Under a machine cabinet that holds electrics, a floor must keep hands out and let in cooling air through at least 80 cm² of openings. Measured from the middle, the welded frame is 1,050 mm in x and 1,170 mm in y, of 30 mm tubes, with holes for 4.2 mm screws on the centre lines of its four sides at 0 and ±400 mm. Three more 30 mm tubes cross it along x at y = −260, −20 and 220 mm, and each corner has a 30 mm square foot plate that comes down past the floor. It bears no load; 120 a year.

This is a cover, so 1 mm 5052 aluminium sheet does, cut by laser and powder coated. It takes the frame's full 1,050 x 1,170 mm and is screwed up against the tubes from below.

Each corner is cut back 32 mm both ways, which leaves 2 mm round the foot plates.

Air enters through 24 slots of 80 x 5 mm, about 95 cm² in all. They lie between y = 10 and 90 mm, in the free field between two of the crossing tubes, so no slot is covered. At 5 mm wide they keep fingers out.

Twelve holes of 5.5 mm for 4.2 mm screws take up the errors of a welded frame over more than a metre. With no folded edges and no screws in the middle, the sheet will sag a little there.

The part in CadQuery (millimetres):

```python
"""Floor panel."""

import cadquery as cq

TUBE = 30
FRAME_W = 1050
FRAME_D = 1170
PANEL_T = 1
PANEL_R = 3
PANEL_SCREW_X = (-400, 0, 400)
FLOOR_SCREWS = [p for k in PANEL_SCREW_X for s in (-1, 1) for p in ((k, s * (FRAME_D - TUBE) / 2), (s * (FRAME_W - TUBE) / 2, k))]
PANEL_HOLE = 5.5
VENT_L, VENT_W, VENT_PITCH, VENT_COUNT, VENT_Y = 80, 5, 15, 24, 50


def vent_slots(x):
    return (
        cq.Workplane("XY", origin=(x, VENT_Y, 0))
        .rarray(VENT_PITCH, 1, VENT_COUNT, 1)
        .slot2D(VENT_L, VENT_W, 90)
        .extrude(PANEL_T)
    )


# corners cleared for the foot plates
corners = (
    cq.Workplane("XY")
    .rarray(FRAME_W, FRAME_D, 2, 2)
    .rect(2 * TUBE + 4, 2 * TUBE + 4)
    .extrude(PANEL_T)
    .edges("|Z")
    .fillet(PANEL_R)
)

panel = (
    cq.Workplane("XY")
    .rect(FRAME_W, FRAME_D)
    .extrude(PANEL_T)
    .cut(corners)
    .cut(vent_slots(-FRAME_W / 4))
    .faces(">Z")
    .workplane(origin=(0, 0, PANEL_T))
    .pushPoints(FLOOR_SCREWS)
    .hole(PANEL_HOLE)
)

result = panel
```
